The rotor of an oil-lubricated vane vacuum pump turns off centre in a cast iron chamber and carries three sliding vanes. Lengths start at the chamber's front face, toward the motor.

- Chamber: bore 80 mm, length 60 mm, its axis 5.5 mm from the rotor's. Gaps decide the final vacuum, but nothing may touch.
- Vanes: 3.9 mm thick, 28 mm high, 59.8 mm long, outer edge rounded. They follow the bore and must never reach the bottom of their travel.
- Needle bearings without inner rings, for a 20 mm shaft: −12 to −2 mm and 62 to 72 mm. The front pocket ends at −14.5 mm.
- Lip seals for 20 mm: 75 to 85 mm, slid on from the motor end.
- Coupling hub: bore 18 mm, from 88 mm, with a 6 x 6 x 14 mm key centred at 96 mm. A screw head starts at 106 mm.
- Side load up to 620 N, torque 2.5 N·m, 2,850 rpm, oil at 85 °C.
- 1,500 pieces a year.

Needles run straight on the shaft, so it must be hard, and the gaps call for a metal that grows like the iron chamber. I take 42CrMo4, turn body and shaft in one piece, mill the slots, then harden the journals. Journals, body and the body's two faces are ground last, between the 60° centres in both ends: hardening can bend the shaft by a few hundredths, and the gaps are no wider.

The body is 68.92 mm across and 59.94 mm long: 0.04 mm from the bore at the closest point and 0.03 mm at each face. The slots are 4 mm wide and open at both ends. Radial slots deep enough for a 28 mm vane would cut into the shaft's core. Set 12 mm off the axis, their floors stay 10.4 mm from it, just outside the 10 mm radius, and the vane still has about 1 mm below it when fully in.

Half the side load, 310 N at 7 mm from the body, bends the journal to only 3 MPa. A 2 mm cone leads the seals' lips from the 17.98 mm stub onto the journal.

The model, in FreeCAD:

```python
"""Rotor."""

from math import sqrt
import FreeCAD as App
import Part
from FreeCAD import Vector

BORE_D, LENGTH, OFFSET = 80, 60, 5.5
RADIAL_GAP, END_GAP = 0.04, 0.03  # the rotor floats on oil between the end faces: the air on its shaft loads them with 0.012 MPa
ROTOR_D = BORE_D - 2 * OFFSET - 2 * RADIAL_GAP
JOURNAL_D, JOURNAL_FROM, JOURNAL_TO, STUB_D, STUB_TO, LEAD_IN, LIP_LEAD = 20, -13, 88, 18, 105, 0.8, 2
SLOT_W, SLOT_SIDE, SLOT_FLOOR, SLOT_ANGLES = 4, -12, 3, (0, 120, 240)
STUB_PLAY, CENTRE_HOLE = 0.02, 3.5
KEY_W, KEY_DEPTH, KEY_L, KEY_Z = 6, 3.5, 14, 96


def turned(*points):
    """A solid of revolution on the Z axis: (radius, z)."""
    outline = [Vector(r, 0, z) for r, z in points]
    face = Part.Face(Part.makePolygon(outline + outline[:1]))
    return face.revolve(Vector(0, 0, 0), Vector(0, 0, 1), 360)


def keyseat(d, z, length):
    x, r = d / 2, KEY_W / 2
    low, high = z - length / 2 + r, z + length / 2 - r
    a, b = Vector(x, -r, low), Vector(x, r, low)
    c, d = Vector(x, r, high), Vector(x, -r, high)
    seat = Part.Wire([
        Part.Arc(a, Vector(x, 0, low - r), b).toShape(),
        Part.LineSegment(b, c).toShape(),
        Part.Arc(c, Vector(x, 0, high + r), d).toShape(),
        Part.LineSegment(d, a).toShape(),
    ])
    return Part.Face(seat).extrude(Vector(-KEY_DEPTH, 0, 0))


journal_r, stub_r, rotor_r = JOURNAL_D / 2, (STUB_D - STUB_PLAY) / 2, ROTOR_D / 2
centre_r = CENTRE_HOLE / sqrt(3)

part = turned(
    (0, JOURNAL_FROM + CENTRE_HOLE),  # centres for grinding
    (centre_r, JOURNAL_FROM),
    (journal_r - LEAD_IN, JOURNAL_FROM),
    (journal_r, JOURNAL_FROM + LEAD_IN),
    (journal_r, END_GAP),
    (rotor_r, END_GAP),
    (rotor_r, LENGTH - END_GAP),
    (journal_r, LENGTH - END_GAP),
    (journal_r, JOURNAL_TO - LIP_LEAD),  # leads the seals' lips on
    (stub_r, JOURNAL_TO),
    (stub_r, STUB_TO - LEAD_IN),
    (stub_r - LEAD_IN, STUB_TO),
    (centre_r, STUB_TO),
    (0, STUB_TO - CENTRE_HOLE),
)

slot = Part.makeBox(ROTOR_D - SLOT_FLOOR, SLOT_W, LENGTH, Vector(SLOT_FLOOR, SLOT_SIDE - SLOT_W / 2, 0))
for angle in SLOT_ANGLES:
    part = part.cut(slot.rotated(Vector(0, 0, 0), Vector(0, 0, 1), angle))

part = part.cut(keyseat(STUB_D, KEY_Z, KEY_L))

result = part.removeSplitter()
Part.show(result)
```
